Keep a plastic ring on the end of a ball screw. The ring floats on a 10 mm journal with a bore of 10.2, and has four 3 mm air vents on a 21 mm circle that must stay open. An M5 x 12 cap screw goes into the journal's end and holds your part; the thread there is 12 deep, and the head is 8.5 across and 5 high.

If the actuator overruns backward, the closed end of its hollow rod comes to within 5 mm of the journal's end. That end has a hole on the axis, 10 wide and 4 deep, for the screw's head.

During assembly, a ball nut wound too far by hand pushes the ring against your part. Otherwise the load is small. It turns with the screw at 3,000 rpm. One per actuator, 500 a year.

A thick washer does this. The diameter has to cover the ring's 10.2 bore and stay inside the vents, whose inner edges lie on an 18 mm circle. At 17 it leaves them 0.5 mm clear and laps the ring by 3.4 mm all round.

The rod's closed end limits the thickness. The washer must stay under 5 mm, and with the 5 mm head it must stay under 9, so 4 is the most. I take 3, which leaves 1 mm at the head in the worst overrun and 9 mm of the screw in the thread.

It is turned from C45 bar, tumbled and blackened. Steel keeps the small screw head from sinking in. The 5.5 bore is the normal clearance for M5, and the edges are broken 0.3 so they don't cut the plastic.

The model, in build123d:

```python
"""Tip stop."""

import math
from build123d import *

CLEARANCE = {3: 3.4, 4: 4.5, 5: 5.5, 6: 6.6}
EDGE = 0.3
TIP_SCREW = 5
TIP_STOP_D = 17
TIP_STOP_T = 3


def outline(outside, inside=None):
    """Corners (diameter, z) of a turned piece's half section, from its outside and its bore, both with z rising. A third number chamfers that corner."""
    inside = inside or [(0, outside[0][1]), (0, outside[-1][1])]
    ring = [*outside, *inside[::-1]]
    corners = []
    for before, here, after in zip(ring[-1:] + ring, ring, ring[1:] + ring[:1]):
        if len(here) == 2:
            corners.append(here)
            continue
        for other in (before, after):
            run = math.hypot((other[0] - here[0]) / 2, other[1] - here[1])
            corners.append((here[0] + (other[0] - here[0]) * here[2] / run, here[1] + (other[1] - here[1]) * here[2] / run))
    return corners


def half_section(outside, inside=None):
    return Face(Wire.make_polygon([(d / 2, 0, z) for d, z in outline(outside, inside)]))


def ring_section(bore, diameter, length, edge=EDGE):
    """Outside and bore of a plain ring with broken edges."""
    return [(diameter, 0, edge), (diameter, length, edge)], [(bore, 0, edge), (bore, length, edge)]


TIP_STOP = ring_section(CLEARANCE[TIP_SCREW], TIP_STOP_D, TIP_STOP_T)

with BuildPart() as stop:
    revolve(half_section(*TIP_STOP), Axis.Z)

result = stop.part
```
